- A forward-looking infrared emitter hangs under a sensor board, with its phototransistor directly above on the other face. Light leaking through the translucent board would be read as a wall; this part stops it.
- Datum: robot centreline and axle; the board's underside is the seat.
- Solder joints of both cans: in one row across the robot, centred 40.3 out and 29.6 ahead, the outer ones 5.2 apart.
- The emitter points straight ahead. Its base starts 1.5 ahead of the joints, is 5.4 across, and has its axis 3.4 below the board.
- Board edges: the side lies 44 out; the front edge slants from 44 out, 36.2 ahead to 22.9 out, 51 ahead.
- One for each side of the robot, 800 a year.

Only 0.7 is free between the emitter's base and the board, so the mat must be thin: 0.5 black EPDM sheet, which is opaque and does not conduct. It is glued to the board.

I start it 1.6 ahead of the row of solder joints, so that it lies flat instead of riding up on them. From there it runs to the board's front edge and follows its slant, since light can enter anywhere under the can and ahead of it.

A width of 7.2 covers the 5.4 base with 0.9 to spare on each side and still ends 0.1 inside the board's side edge. The result is a small four-sided piece, cut by laser without a die. Turned over, the same piece fits the other side of the robot.

CAD program (FreeCAD, mm):

```python
"""Wing mat, as it lies on the robot's left side.

+x is the robot's left, -y its front; x = 0 is the centreline and y = 0 the axle.
z = 0 is the mat's free lower face; its upper face is glued to the board's underside.
"""

import math
import FreeCAD as App
import Part
from FreeCAD import Vector

OVERALL_W = 88
SENSOR_REAR, SENSOR_SHOULDER, SENSOR_SLANT = -28, -36.2, 35
SENSOR_FRONT = -51  # the board's front edge
FORWARD_PAIR = (40.3, -29.6, 0)  # x, y and degrees outward from straight ahead
MAT_T, MAT_SET_BACK, WING_MAT_W = 0.5, 1.6, 7.2


def sensor_outline():
    nose = OVERALL_W / 2 - (SENSOR_SHOULDER - SENSOR_FRONT) / math.tan(math.radians(SENSOR_SLANT))
    half = [(nose, SENSOR_FRONT), (OVERALL_W / 2, SENSOR_SHOULDER), (OVERALL_W / 2, SENSOR_REAR)]
    return half + [(-x, y) for x, y in half[::-1]]


points = [Vector(x, y, 0) for x, y in sensor_outline()]
board = Part.Face(Part.makePolygon(points + points[:1])).extrude(Vector(0, 0, MAT_T))
strip = Part.makeBox(
    WING_MAT_W, -SENSOR_FRONT, MAT_T,
    Vector(FORWARD_PAIR[0] - WING_MAT_W / 2, FORWARD_PAIR[1] - MAT_SET_BACK + SENSOR_FRONT, 0),
)
mat = board.common(strip)

result = mat
Part.show(result)
```
